- Purpose: keeps fingers, hair and dirt out of the sliding hip arms' mechanism in a gait trainer's pelvis box.
- Datum: rear face of the box's back plate, centre; x sideways, z up, distances forward.
- Back plate 145 high, with M4 threads in its top and bottom edges at x 0 and ±200, 5 forward. End plates with inner faces at x ±276, 148 high and 112 deep.
- Two hip arms, 12 thick and 84 high, pass out through the front and slide between x ±164 and ±214 at their middles.
- Behind the front, each arm carries a blind that always covers x 96 to 224 and z ±57; its face is 109.5 forward.
- Four backrest posts of 16 pass through at (±38, ±45).
- It goes on from the front, over arms and posts.
- Loads: knocks and leaning hands only. Disinfectant wipes. 100 a year.

This is a guard with no share in the structure, so 1.5 mm sheet is enough. 5052-H32 bends without cracking at the 1.5 mm inside radius and saves mass on a unit that has to be lifted. At 100 a year, laser cutting and two bends need no tool.

The U is 148 mm high and 112 mm deep, level with the end plates. At 551.4 mm long it has 0.3 mm to spare at each end. Inside, it fits over the 145 mm back plate, and six M4 screws at top and bottom hold it there.

Each arm has a window from x 99 to 221, 104 mm high. The arm's outer face reaches x 220, so 1 mm is left. The blind laps the window by at least 3 mm at the sides and 5 mm at top and bottom, wherever the arm stands, and runs 1 mm behind the sheet.

The posts' holes are 17 mm, so the cover slides on over them.

The model, in build123d:

```python
"""Box cover. x runs sideways, y to the rear and z up; the rear face of the back plate lies at y = -26."""

from functools import cache
from math import radians, sin, tan
from build123d import *

SKIN = 1.5
BOX_X = 288
BOX_HALF = 74
BOX_FRONT = -138
BOX_BACK = -26
END_T = 12
BACK_T = 10
INSIDE_X = BOX_X - END_T
WINDOW_X, WINDOW_HALF = (100, 220), 52
COVER_SCREWS = (-200, 0, 200)
BACK_POSTS = [(x, z) for x in (-38, 38) for z in (-45, 45)]
CLEAR = {3: 3.4, 4: 4.5, 5: 5.5, 6: 6.6, 8: 9, 10: 11}
Y = Vector(0, 1, 0)
Z = Vector(0, 0, 1)
UP = (Align.CENTER, Align.CENTER, Align.MIN)
CUT = Mode.SUBTRACT


def at(x=0, y=0, z=0, way=Z, along=None):
    return Plane((x, y, z), x_dir=along, z_dir=way).location


def course(points, closed=False):
    """The lines and arcs through the points, with their corners rounded or chamfered."""
    spots, runs = [Vector(*p[:2]) for p in points], []
    for k, p in enumerate(spots):
        r = points[k][2] if len(points[k]) > 2 else 0
        if not r:
            runs.append([p])
            continue
        a, b = (spots[k - 1] - p).normalized(), (spots[(k + 1) % len(spots)] - p).normalized()
        half = radians(a.get_angle(b)) / 2
        crown = [p + (a + b).normalized() * (r / sin(half) - r)] if r > 0 else []
        back = r / tan(half) if r > 0 else -r
        runs.append([p + a * back, *crown, p + b * back])
    edges = []
    for run, after in zip(runs, runs[1:] + [runs[0] if closed else runs[-1][-1:]]):
        if len(run) > 1:
            edges.append(Edge.make_three_point_arc(*run) if len(run) == 3 else Edge.make_line(*run))
        if (after[0] - run[-1]).length > 1e-6:
            edges.append(Edge.make_line(run[-1], after[0]))
    return edges


def outline(points):
    face = Face(Wire(course(points, closed=True)))
    return face if face.normal_at().Z > 0 else -face


def beside(points, gap):
    """The same course, a gap to its left."""
    spots, moved = [Vector(*p[:2]) for p in points], []
    ways = [(b - a).normalized() for a, b in zip(spots, spots[1:])]
    for p, given, a, b in zip(spots, points, ways[:1] + ways, ways + ways[-1:]):
        q = p + Z.cross(a + b) * (gap / (1 + a.dot(b)))
        moved.append((q.X, q.Y, given[2] - gap * (1 if a.cross(b).Z > 0 else -1)) if len(given) > 2 else (q.X, q.Y))
    return moved


def strip(points, t):
    """The section of a bent sheet whose middle follows the points."""
    return outline(beside(points, t / 2) + beside(points, -t / 2)[::-1])


def prism(face, plane, start, end, mode=Mode.ADD):
    """Extrudes a face along the axis that is square to the plane, between two coordinates on it."""
    axis = Vector(*map(abs, plane.z_dir))
    extrude(Pos(axis * start) * (plane * face), amount=end - start, dir=axis, mode=mode)


def boss(d, length, way, *spots, mode=Mode.ADD):
    with Locations(*[at(*p, way) for p in spots]):
        Cylinder(d / 2, length, align=UP, mode=mode)


def drill(d, depth, way, *mouths):
    """Holes; the way points out of the metal."""
    boss(d, depth, -way, *mouths, mode=CUT)


BACK_MIDDLE = BOX_BACK - BACK_T / 2


def channel(open_y, closed_y, half_width):
    """A cover of top, wall and bottom."""
    z, y, r = BOX_HALF - SKIN / 2, closed_y + (SKIN / 2 if closed_y < open_y else -SKIN / 2), 1.5 * SKIN
    prism(strip([(open_y, z), (y, z, r), (y, -z, r), (open_y, -z)], SKIN), Plane.YZ, -half_width, half_width)


@cache
def make_box_cover():
    with BuildPart() as p:
        channel(BOX_BACK, BOX_FRONT, INSIDE_X - 0.3)
        with BuildSketch(Plane.XZ.offset(-BOX_FRONT)), Locations(*[(s * sum(WINDOW_X) / 2, 0) for s in (-1, 1)]):
            RectangleRounded(WINDOW_X[1] - WINDOW_X[0] + 2, 2 * WINDOW_HALF, 7)
        extrude(amount=-SKIN, mode=CUT)
        drill(17, SKIN, -Y, *[(x, BOX_FRONT, z) for x, z in BACK_POSTS])
        drill(CLEAR[4], 2 * BOX_HALF, Z, *[(x, BACK_MIDDLE, BOX_HALF) for x in COVER_SCREWS])
    return p.part


result = make_box_cover()
```
